- Axle of a fork joint in a robot's lift. It ties both cheeks together and lets a cable bundle, 42 mm thick, pass along its axis and leave sideways.
- Datum: the joint's mid-plane.
- Near cheek: bore 170 from 128 to 161, then 2 mm of shims, then a recess 215 wide up to 174, with twelve M8 threads on a 192 circle.
- Bearings: taper rollers, 150 bore, from 58 to 96 on each side. Seals run on 150 from 35 to 50 on each side, and on 170 from 98 to 113 on the near side.
- Far side: a screwed stub takes the end in a 150 recess, 108 deep from the mid-plane, and offers 24 M6 screws on a 137 circle.
- The bundle leaves at the mid-plane; its direction swings 54° each way. Seen from the near side, the middle of that swing lies about 35° clockwise from the fork's outward line, which runs midway between two of the M8 threads and through one of the M6 screws.
- Load: about 77 kN across the axis, reversing. 60 a year.

One shaft carries both bearings, so the fork can't spread under their preload. It is turned from 42CrMo4 hollow bar with a 124 bore, which leaves 13 mm of wall under the cones.

The flange is 214 x 11 and fills the recess. The seat is 170.08, a 0.08 press in the cheek, because the load reverses; behind a short taper it drops to 169.9 for the outer seal. The journals are 0.03 under 150, so the cones can slide when preload is set. The end has 24 M6 threads in the middle of its wall.

The window is 60 wide, round-ended, and starts 12 mm from the axis. At the bore it is open to 79° each side, against 54° of swing plus about 20° for half the bundle. It lies in a neck of 148, so no seal lip crosses its edge. I estimate 280 MPa there, still to be tested.

The tube springs when the window is milled, so the fits are ground last.

The model, in CadQuery:

```python
"""Pivot shaft. z = 0 is the underside of the flange, which lies on the shims; the joint's mid-plane is at z = 163, and +z runs to the far side."""

from math import cos, radians, sin
import cadquery as cq

PILOT_PLAY = 0.1  # off the diameter of a pilot that slides into an H7 bore
STUB_GRIP = 0.08
PITCH = {3: 0.5, 4: 0.7, 5: 0.8, 6: 1, 8: 1.25, 10: 1.5, 12: 1.75, 16: 2, 20: 2.5, 24: 3}
TAP_DRILL = {3: 2.5, 4: 3.3, 5: 4.2, 6: 5, 8: 6.8, 10: 8.5, 12: 10.2, 16: 14, 20: 17.5, 24: 21}
CLEARANCE = {3: 3.4, 4: 4.5, 5: 5.5, 6: 6.6, 8: 9, 10: 11, 12: 13.5, 16: 17.5, 20: 22, 24: 26}
SUNK_HEAD = 2.24  # ISO 10642 head, in thread diameters
PIVOT_BEARING_BORE = 150  # taper roller, 32930
PIVOT_SEAL_BORE, PIVOT_SEAL_WIDTH = 170, 15


def solid_of(profile):
    """A profile of (radius, z), turned about z."""
    return cq.Workplane("XZ").polyline(profile).close().revolve(360, (0, 0), (0, 1))


STUB_BORE = 124
FORK = 128
STUB_SEAT = 163
STUB_FACE = 174
SHIM_T = 2
CONE_PLAY = 0.03
PIVOT_FLANGE, PIVOT_PCD = 214, 192
PIVOT_HALF = 113  # half the width of the hub that turns on the shaft
PIVOT_FLANGE_T, PIVOT_RACE = STUB_FACE - STUB_SEAT, PIVOT_HALF - PIVOT_SEAL_WIDTH - 2
PRESS_LEAD = 2
SHAFT_SPIGOT = 10
STUB_NOSE = STUB_SEAT - PIVOT_RACE - SHIM_T
STUB_FLOOR = STUB_NOSE - SHAFT_SPIGOT
STUB_PCD = (STUB_BORE + PIVOT_BEARING_BORE) / 2
WINDOW_WIDTH, WINDOW_FLOOR, WINDOW_HEADING = 60, 12, 35
SHAFT_NECK, SHAFT_NECK_HALF, SHAFT_RAMP, SHAFT_LEAD = 148, 34, 6, (1, 3)
JOURNAL_R, JOURNAL_END = (PIVOT_BEARING_BORE - CONE_PLAY) / 2, 2 * STUB_SEAT - STUB_FLOOR
CHAMFER = 1

BORE_R, FLANGE_R = STUB_BORE / 2, PIVOT_FLANGE / 2
GRIP_R, PILOT_R = (PIVOT_SEAL_BORE + STUB_GRIP) / 2, (PIVOT_SEAL_BORE - PILOT_PLAY) / 2
SHOULDER = STUB_SEAT - PIVOT_RACE
PIVOT_SHAFT = [
    (BORE_R, -PIVOT_FLANGE_T + CHAMFER),
    (BORE_R + CHAMFER, -PIVOT_FLANGE_T),
    (FLANGE_R - CHAMFER, -PIVOT_FLANGE_T),
    (FLANGE_R, -PIVOT_FLANGE_T + CHAMFER),
    (FLANGE_R, -CHAMFER),
    (FLANGE_R - CHAMFER, 0),
    (GRIP_R, 0),
    (GRIP_R, STUB_SEAT - FORK - PRESS_LEAD),
    (PILOT_R, STUB_SEAT - FORK),
    (PILOT_R, SHOULDER - CHAMFER),
    (PILOT_R - CHAMFER, SHOULDER),
    (JOURNAL_R, SHOULDER),
    (JOURNAL_R, STUB_SEAT - SHAFT_NECK_HALF - SHAFT_RAMP),
    (SHAFT_NECK / 2, STUB_SEAT - SHAFT_NECK_HALF),
    (SHAFT_NECK / 2, STUB_SEAT + SHAFT_NECK_HALF),
    (JOURNAL_R, STUB_SEAT + SHAFT_NECK_HALF + SHAFT_RAMP),
    (JOURNAL_R, JOURNAL_END - SHAFT_LEAD[1]),
    (JOURNAL_R - SHAFT_LEAD[0], JOURNAL_END),
    (BORE_R + CHAMFER, JOURNAL_END),
    (BORE_R, JOURNAL_END - CHAMFER),
]

ALONG_LINK = (cos(radians(WINDOW_HEADING)), -sin(radians(WINDOW_HEADING)), 0)
FLANGE_FACE = cq.Plane(origin=(0, 0, -PIVOT_FLANGE_T), xDir=ALONG_LINK, normal=(0, 0, -1))
END_FACE = cq.Plane(origin=(0, 0, JOURNAL_END), xDir=ALONG_LINK, normal=(0, 0, 1))


def shaft_window():
    """Its outline in the piece's xz plane; it runs out toward +x."""
    return (
        cq.Workplane("XZ")
        .center(WINDOW_FLOOR + PIVOT_BEARING_BORE / 2, STUB_SEAT)
        .slot2D(PIVOT_BEARING_BORE, WINDOW_WIDTH)
    )


def end_screw_holes(m=6, length=16):
    """Blind tapped holes in the far end, with the drill's point below the thread."""
    r, core = m / 2, TAP_DRILL[m] / 2
    drill_depth = length + 3 * PITCH[m]
    cutter = solid_of([
        (0, 0.5), (r, 0.5), (r, -length), (core, -length),
        (core, -drill_depth), (0, -drill_depth - 0.6 * core),
    ]).val()
    return (
        cq.Workplane(END_FACE)
        .polarArray(STUB_PCD / 2, 0, 360, 24)
        .eachpoint(lambda loc: cutter.moved(loc), True)
    )


def make_pivot_shaft():
    shaft = solid_of(PIVOT_SHAFT).cut(shaft_window().extrude(JOURNAL_R, both=True))
    shaft = (
        shaft.copyWorkplane(cq.Workplane(FLANGE_FACE))
        .polarArray(PIVOT_PCD / 2, 15, 360, 12)
        .cskHole(CLEARANCE[8], SUNK_HEAD * 8, 90)
    )
    # jacking screws, M8
    shaft = (
        shaft.copyWorkplane(cq.Workplane(FLANGE_FACE))
        .pushPoints([(PIVOT_PCD / 2, 0), (-PIVOT_PCD / 2, 0)])
        .hole(8)
    )
    return shaft.cut(end_screw_holes())


result = make_pivot_shaft()
```
